Here is the rod for the infeed slide of a grinding head; two work in parallel. It ties a front plate to a rear plate, both 12 mm steel with 20 mm reamed holes, and must hold their facing sides 365 mm apart. In between it slides 45 mm each way through two sintered bushes with 25 mm bore, their middles 95 mm apart.

With the head fully forward, the front plate hangs 258 mm beyond the middle of the nearer bush and puts 190 N on the rod. A hard pull on the head's handle adds a moment of 80 N m at the rear end. Stone slurry gets onto the sliding surface. The plates must come off for service. 24 a year.

Slurry would soon score a soft rod, and sintered bushes want a smooth one, so this is C45, ground and hard-chromed to 24.96 mm.

Each end steps down to a 20 mm spigot. The shoulders, 365 mm apart, set the distance between the plates without any adjusting. The spigots are 11 mm long in 12 mm plates, so an M10 screw with a washer pulls the plate against the shoulder, not against the spigot's end. The thread is 22 mm deep.

The weakest place is the drilled spigot: 80 N m on a 20 mm section with a 10 mm hole is about 109 MPa. At the front, 190 x 258 = 49 N m gives 32 MPa in the full rod and bends it about 0.4 mm. Small chamfers lead it into bushes and plates.

The model, in CadQuery:

```python
"""Slide rod."""

import cadquery as cq

SHAFT_FIT = 0.02
PLATE_T = 12
INFEED_RANGE = (-45, 45)
RUN_FIT = 0.04
ROD_D = 25
ROD_SPIGOT_D = 20
ROD_SPIGOT_L = 11
BLOCK_Y = (960, 1080)
YOKE_Y = BLOCK_Y[1] - INFEED_RANGE[0]
WALL_Y = 746
WALL_T = 2
BRIDGE_Y = WALL_Y + WALL_T + PLATE_T
ROD_L = YOKE_Y - BRIDGE_Y


def turned(outline):
    """A body about z from its half section as (diameter, z)."""
    return (
        cq.Workplane("XZ")
        .polyline([(d / 2, z) for d, z in outline])
        .close()
        .revolve(360, (0, 0, 0), (0, 1, 0))
    )


ROD_END = [
    (ROD_SPIGOT_D - 1, -ROD_SPIGOT_L),
    (ROD_SPIGOT_D - SHAFT_FIT, 0.5 - ROD_SPIGOT_L),
    (ROD_SPIGOT_D - SHAFT_FIT, 0),
    (ROD_D - 1, 0),
    (ROD_D - RUN_FIT, 0.5),
]
part = turned([
    (0, -ROD_SPIGOT_L),
    *ROD_END,
    *[(d, ROD_L - z) for d, z in ROD_END[::-1]],
    (0, ROD_L + ROD_SPIGOT_L),
])

result = (
    part
    .faces("<Z").workplane(origin=(0, 0, 0)).hole(10, 22)
    .faces(">Z").workplane(origin=(0, 0, 0)).hole(10, 22)
)
```
